- Keeps tools and knocks off a live 5 V, 200 A terminal that stands out of a chamber wall. The user should see the terminal.
- The terminal's supply floats: neither side of it is earthed.
- Datum: terminal's axis and the wall.
- It fits round a steel ring, 69.9 mm across, from 0.3 to 13 mm off the wall. A worm-drive clip, 14 mm wide for 70 to 90 mm, is available to grip it there.
- Terminal and screws lie within 32 mm of the axis and end 86 mm from the wall.
- The heavy lead leaves sideways at 78 mm, 3.5 mm off the axis, and is 15 mm across. At one terminal a 4.2 mm cable leaves on the opposite side.
- The leads are already connected when the guard goes on.
- A flat disc closes the far end.
- Terminals reach 65 °C at most.
- 40 a year.

Since the leads are fitted first, the guard has to slide over them. Two opposite slots therefore run from the open end, 102 mm up the 109 mm tube. The lead runs 3.5 mm off the axis, so the tube is fitted turned by 5° towards it; unturned, the slot's edge would foul the lead by 2.5 mm. One slot then takes the lead with at least 0.4 mm to spare on each side, the other the thin cable. At 17 mm wide they keep out knocks and larger tools, but not a finger or a thin screwdriver. I accept that: 5 V gives a finger no shock, and as the supply floats, a screwdriver from terminal to ring carries no current unless the other side of the circuit touches the chamber too.

The slots do a second job. They split the foot into two springy shells, so the clip can close the 70 mm bore onto the 69.9 mm ring. The uncut 7 mm at the top holds the shells together and gives the end disc a full ring to be cemented to.

Clear polycarbonate tube, 80 mm outside with a 5 mm wall, shows the terminal and stands the 65 °C. Each is sawn, faced and slotted on the mill.

The model, in build123d:

```python
"""Guard tube."""

from build123d import *

GUARD_D = 80
GUARD_BORE = 70
GUARD_L = 109
GUARD_SLOT_W = 17
GUARD_SLOT_L = 102


def tube(outside, bore, length):
    with BuildPart() as piece:
        with BuildSketch():
            Circle(outside / 2)
            Circle(bore / 2, mode=Mode.SUBTRACT)
        extrude(amount=length)
    return piece.part


with BuildPart() as guard:
    add(tube(GUARD_D, GUARD_BORE, GUARD_L))
    with BuildSketch(Plane.YZ):  # one slot passes the lead, the other the thin cable, where there is one; both let the clip close the tube
        SlotOverall(2 * GUARD_SLOT_L, GUARD_SLOT_W, rotation=90)
    extrude(amount=GUARD_D, both=True, mode=Mode.SUBTRACT)

result = guard.part
```
